- Clamps the outer rings of two bearings in a housing, and holds an elastic stop ring for the slide's carriage.
- Datum: housing face and screw axis; distances count outward from the face.
- Bearings: 22 mm outside, inner rings 13.8 mm across. The outer ring's face lies 1 mm below the housing face, and up to 0.5 mm deeper with a narrow pair.
- Housing threads: four M3 on a rectangle 25 mm wide and 18 mm high.
- A collar 12.7 mm across turns on the axis, out to 4 mm.
- Stop ring: polyurethane, 20 mm outside, 15 mm bore, 8.5 mm long. Its free end belongs at 10.2 mm.
- Room: a channel 40 mm wide with its floor 17 mm below the axis. Stay within 4 mm of the face, screw heads included.
- Loads: 341 N outward from the bearings; stop blows of about 2.5 kN inward.
- 3,000 a year.

The cover must press on the rings before it touches the housing, whatever the bearings' width. I mill it from C45, because a 3 mm flange has to carry screw load and stop blows in very little room.

The spigot is 1.7 mm long. With a full-width pair this holds the flange 0.7 mm off the housing, and with a pair 0.5 mm narrow it still has 0.2 mm. Stop blows pass through the spigot into the outer rings and the housing, not through the balls.

As the flange stands free of the housing, its screws bend it, so they get only 0.35 N m. At 0.35 / (0.2 x 0.003) that is about 580 N each, or 2.3 kN in all against the bearings' 341 N. It puts some 260 MPa into the flange's section across the seat, and C45 yields at about 340 MPa. The 1 N m or so that is usual for M3 would bend the flange for good.

The spigot is 21.9 mm across and its bore 16 mm, so it presses on the outer ring only and clears the 12.7 mm collar by 1.65 mm.

A seat 2 mm deep narrows from 20 mm at its floor to 19.2 mm just under its chamfered mouth, so the stop ring snaps in and stays without glue. Four countersinks keep the M3 heads flush, out of the carriage's way. The flange, 34 x 28 mm, fits the channel.

The model, in CadQuery:

```python
"""Bearing cover. Clamps the fixed bearings' outer rings; Z runs from the housing into the channel.
Z = 0 is the flange's underside, 0.7 outward from the housing face with a full-width pair."""

import cadquery as cq

EDGE = 0.5  # edge breaks and lead-ins
CLEAR = {2.5: 2.9, 3: 3.4, 4: 4.5, 5: 5.5}
SUNK_HEAD = {2.5: 5.6, 3: 6.72}  # ISO 10642

COVER_W, COVER_H, COVER_T, COVER_R = 34, 28, 3, 3
COVER_SPIGOT_D, COVER_SPIGOT_L, COVER_BORE = 21.9, 1.7, 16
COVER_SCREWS = 25, 18  # about the axis
STOPPER_D = 20
STOPPER_SEAT_D, STOPPER_SEAT = 19, 2  # the seat's mouth; a dovetail opens it to the stopper's size


def lead_in(d, size=EDGE):
    """The chamfer at the mouth of a bore that runs down from z = 0."""
    cone = cq.Solid.makeCone(d / 2, d / 2 + size, size, pnt=cq.Vector(0, 0, -size))
    return cq.Workplane(obj=cone)


def stopper_seat():
    """Down from z = 0; the stopper swells behind its narrow mouth."""
    seat = cq.Solid.makeCone(
        STOPPER_D / 2, STOPPER_SEAT_D / 2, STOPPER_SEAT, pnt=cq.Vector(0, 0, -STOPPER_SEAT)
    )
    return cq.Workplane(obj=seat).union(lead_in(STOPPER_SEAT_D))


cover = (
    cq.Workplane("XY")
    .box(COVER_W, COVER_H, COVER_T, centered=(True, True, False))
    .edges("|Z")
    .fillet(COVER_R)
    .faces("<Z")
    .workplane(origin=(0, 0, 0))
    .circle(COVER_SPIGOT_D / 2)
    .extrude(COVER_SPIGOT_L)
    .faces("<Z")
    .edges()
    .chamfer(0.3)
    .faces(">Z")
    .workplane(origin=(0, 0, COVER_T))
    .hole(COVER_BORE)
    .cut(stopper_seat().translate((0, 0, COVER_T)))
    .faces(">Z")
    .workplane(origin=(0, 0, COVER_T))
    .rarray(*COVER_SCREWS, 2, 2)
    .cskHole(CLEAR[3], SUNK_HEAD[3], 90)
)

result = cover
```
